A pool robot blows its driving jet, about 3 N, from one end or the other, and this flap covers whichever outlet is idle against leaves. From the hinge axis, with x outward, the outlet's face runs from x = 3.2 at 5 mm below to x = 7.8 at 50 mm below, and its opening is 37 mm wide at the foot and 33 mm at the top, 8.5 mm below the axis; two 3 mm lugs centred 15 mm off the middle have 2.2 mm holes for 2 mm pins, which are knurled to 2.15 mm at the end that sits in the flap. The jet lifts it 70°, a hand or a knock in the parcel up to 169°, and 60,000 a year will live in sun and chlorine.

With no spring or actuator asked for, the flap simply hangs. Its plate lies outside the hinge axis, so its weight swings it in against the sloping face. ASA suits the sun but is only some 7 % heavier than water, so the flap closes gently; how fast is to be tested.

The plate is about 43 mm wide at the foot and 39 mm at the top, and covers the opening by 3 mm on each side. It is 2.2 to 2.4 mm thick at its sides and crowned to 3.3 mm in the middle, which stiffens it. Over its lowest 5 mm the plate turns out, back and front alike, and so keeps to 3.3 mm. Over a flat back the foot would be some 5 mm thick in the middle, and would cool slowly and sink; a hollow between its edges would still leave those about 4 mm thick. The turned-out foot stands up to 1.7 mm off the outlet's face, which leaves a slit 4.5 mm high at each side, too small for a whole leaf. It also ends 1.1 mm above the opening's lower end, so a gap of about 2 mm runs under it across the full 37 mm. A small leaf could slide in there flat; whether any do is to be tested.

Two arms reach up to the axis, centred 11.7 mm off the middle. That puts them inside the lugs with about 0.35 mm of play at the axis. Their 1.99 mm holes grip the knurled ends of the pins, which turn in the lugs. The arms stay slim round the eye so that the flap can fold right up. It is moulded square to the plate, with two pins for the holes. The arms' sides lie along that draw for some 8 mm, and would scrape if they were parallel, so they narrow by 0.5° from the plate to the eye, which takes less than 0.1 mm off each side.

The model, in CadQuery:

```python
"""Outlet flap."""

import cadquery as cq

TURRET_Z = 125
SPOUT = ((81.6, 22, TURRET_Z), (77, 19.5, 170))  # its face, half width and height, at foot and top
SPOUT_CORNER = 2.5
FLAP_X = 73.8
FLAP_Z = 175
EYE_R, LUG_T, LUG_PLAY, FLAP_LUG_Y = 2.6, 3, 0.3, 15
PIN_TIGHT = 1.99


def spout_x(z):
    (x0, _, z0), (x1, _, z1) = SPOUT
    return x0 + (x1 - x0) * (z - z0) / (z1 - z0)


def flap_back(z):
    """The flap's back, from its hinge."""
    return spout_x(z + FLAP_Z) + 0.05 - FLAP_X


def make_outlet_flap():
    (_, w0, z0), (_, w1, z1) = SPOUT
    foot, top = z0 + 0.6 - FLAP_Z, z1 + 0.4 - FLAP_Z
    web = (
        cq.Workplane("XZ")
        .polyline([
            (-1.3, -2),
            (flap_back(top) + 0.1, top + 0.1),
            (flap_back(top) + 0.5, top - 2),
            (flap_back(top) + 2.6, top - 2),
            (flap_back(top) + 2.4, top + 1),
            (2.2, 0.9),
        ])
        .close()
        .extrude(LUG_T / 2, both=True)
    )
    # Its sides narrow by half a degree from the plate to the eye, along the mould's draw
    draw = (
        cq.Workplane("XY", origin=(0, 0, top - 3))
        .polyline([(6, LUG_T / 2), (-3, LUG_T / 2 - 0.08), (-3, 0.08 - LUG_T / 2), (6, -LUG_T / 2)])
        .close()
        .extrude(12)
    )
    arm = (
        cq.Workplane("XZ")
        .circle(EYE_R - 0.2)
        .extrude(LUG_T / 2, both=True)
        .union(web)
        .cut(cq.Workplane("XZ").circle(PIN_TIGHT / 2).extrude(LUG_T, both=True))
        .intersect(draw)
    )

    # A plate that is crowned across in front, and turned out at its foot
    sections = []
    for z, out in ((top + 1, 0), (foot + 5, 0), (foot - 1, 2.2)):
        x, w, thick = flap_back(z) + out, w0 + 1, 2
        sections.append(
            cq.Workplane("XY", origin=(0, 0, z))
            .moveTo(x + thick, w)
            .lineTo(x, w)
            .lineTo(x, -w)
            .lineTo(x + thick, -w)
            .threePointArc((x + thick + 1.3, 0), (x + thick, w))
            .close()
            .val()
        )
    plate = cq.Workplane(obj=cq.Solid.makeLoft(sections, True))
    front = (
        cq.Sketch()
        .polygon([(-w0, foot), (w0, foot), (w1, top), (-w1, top), (-w0, foot)])
        .vertices()
        .fillet(SPOUT_CORNER)
        .reset()
    )
    flap = plate.intersect(cq.Workplane("YZ").placeSketch(front).extrude(15, taper=3))
    arm_y = FLAP_LUG_Y - LUG_T - LUG_PLAY
    for y in (-arm_y, arm_y):
        flap = flap.union(arm.translate((0, y, 0)))
    return flap


result = make_outlet_flap()
```
